Splashing coolant must stay out of the joint between a motor's rear shield and its cover (IP64, oily air, about 80 °C). Datum: centre of the joint, x right, y up.

The shield's face is a wall that follows a 92 mm square, whose corners are cut back to 30.2 mm from both centre lines. The wall is 4 mm thick, and 7.2 mm along the top. Bosses of 4 mm radius join it at (±40.5, ±25) and at (±27.2, ±27.2); M4 screws pass through the second four.

The cover has a bed 1.6 mm deep that begins 1 mm inside the outline, and its metal rim closes on the shield. From 4.5 mm inside the outline the cover is hollow, save for bosses of 5.7 mm radius round the screws, and at the middle of each side a tongue 20 mm wide reaches into the chamber, 0.2 mm from its wall. Prying notches 6 mm wide are centred at (-46.5, 21.5) and (46.5, -21.5). Nothing may hang into the chamber. We use 5,000 a year.

The joint is flat and its outline winds round eight bosses, so a flat gasket suits it better than a cord in a groove. I cut it from 2 mm nitrile sheet, which stands oil at 80 °C, on a steel-rule die.

The metal rim stops the cover at 1.6 mm, so the squeeze along the edge is 0.4/2 = 20%. The outer edge stays 0.3 mm inside the bed, so the gasket drops in. The inner edge follows the chamber wall, 0.5 mm back from it all round. That leaves a strip 2.2 mm wide along the sides and 5.4 mm at the top.

The step back gives the strip room to spread. Along the 4 mm wall, also in the cut-back corners, it grows to 2.2 × 2/1.6 = 2.75 mm when squeezed to 1.6 mm, and from the bed's edge to the chamber wall there are 3 mm. Cut flush with the wall, a strip of 2.7 mm would grow to 3.4 mm, bulge about 0.4 mm into the chamber and press on the tongues. At the top, the 3.2 mm under the bed grow to 4 mm where there are 3.5 mm, and push the loose rest up to 0.5 mm inward, which brings its edge to the wall. At the screws, the 1.4 mm from hole to chamber grow to 1.75 mm, and have 2 mm; cut flush, 1.9 mm would grow to 2.4 mm. The 1.4 mm left beside the screw holes and the notches is narrow, but the cover presses on all of it.

The screw holes are 4.2 mm, close enough for the screws to hold the gasket in place. At the two prying notches it is cut back on the same 6 mm circle, so a lever meets the cover and not the rubber.

The model, in FreeCAD:

```python
"""Cover gasket."""

import math

import FreeCAD as App
import Part
from FreeCAD import Vector

SQUARE = 92
RECESS = 30.2  # from the axis to the walls of the four corner recesses, which pass the heads of M6 mounting screws
EDGE_R, RECESS_R = 4, 4.5
TIE_X = 40.5
TIE_Y = 25
CHAMBER_WALL = 4
PAD_WALL = 7.2
BOSS_R = 4
COVER_X = 27.2
GASKET_T = 2
GASKET_RIM = 1
GASKET_PLAY = 0.3
GASKET_BACK = 0.5  # from the chamber wall to the inner edge, room for the squeezed strip to spread
GASKET_HOLE_D = 4.2
NOTCH_W = 6
NOTCH_X = 46.5
NOTCH_Y = 21.5


def corners(x, y):
    return [(x, y), (-x, y), (-x, -y), (x, -y)]


TIE_HOLES = corners(TIE_X, TIE_Y)
COVER_HOLES = corners(COVER_X, COVER_X)
NOTCHES = [(-NOTCH_X, NOTCH_Y), (NOTCH_X, -NOTCH_Y)]  # the second lies opposite


def block(width, depth, y=0):
    """A plate as thick as the gasket, centred on (0, y)."""
    return Part.makeBox(width, depth, GASKET_T, Vector(-width / 2, y - depth / 2, 0))


def post(radius, x, y):
    """A cylinder as tall as the gasket, its seam turned away from the axis."""
    cylinder = Part.makeCylinder(radius, GASKET_T)
    turn = App.Rotation(Vector(0, 0, 1), math.degrees(math.atan2(y, x)))
    cylinder.Placement = App.Placement(Vector(x, y, 0), turn)
    return cylinder


def upright_edges(shape):
    return [e for e in shape.Edges if abs(e.CenterOfMass.z - GASKET_T / 2) < 0.01]


def body_outline(inset=0):
    """The square with four recessed corners that runs the length of the motor."""
    outline = block(SQUARE - 2 * inset, 2 * (RECESS - inset))
    outline = outline.fuse(block(2 * (RECESS - inset), SQUARE - 2 * inset)).removeSplitter()
    outer = [e for e in upright_edges(outline)
             if max(abs(e.CenterOfMass.x), abs(e.CenterOfMass.y)) > RECESS + 1]
    outline = outline.makeFillet(EDGE_R - inset, outer)
    inner = [e for e in upright_edges(outline)
             if abs(abs(e.CenterOfMass.x) - abs(e.CenterOfMass.y)) < 0.01]
    return outline.makeFillet(RECESS_R + inset, inner)


def chamber_outline(grow=0):
    """The inside of the rear shield: an even wall, thicker along the top, with a boss for each screw; grow widens it all round"""
    outline = block(SQUARE - 2 * CHAMBER_WALL + 2 * grow, 2 * (RECESS - CHAMBER_WALL + grow))
    outline = outline.fuse(block(2 * (RECESS - CHAMBER_WALL + grow),
                                 SQUARE - CHAMBER_WALL - PAD_WALL + 2 * grow,
                                 (CHAMBER_WALL - PAD_WALL) / 2)).removeSplitter()
    outline = outline.cut([post(BOSS_R - grow, x, y) for x, y in TIE_HOLES + COVER_HOLES])
    outline = outline.removeSplitter()
    return outline.makeFillet(1.6 + grow, upright_edges(outline))


gasket = body_outline(inset=GASKET_RIM + GASKET_PLAY)
gasket = gasket.cut(chamber_outline(grow=GASKET_BACK))
gasket = gasket.cut([post(NOTCH_W / 2, x, y) for x, y in NOTCHES])
gasket = gasket.cut([post(GASKET_HOLE_D / 2, x, y) for x, y in COVER_HOLES])

result = gasket.removeSplitter()
Part.show(result)
```
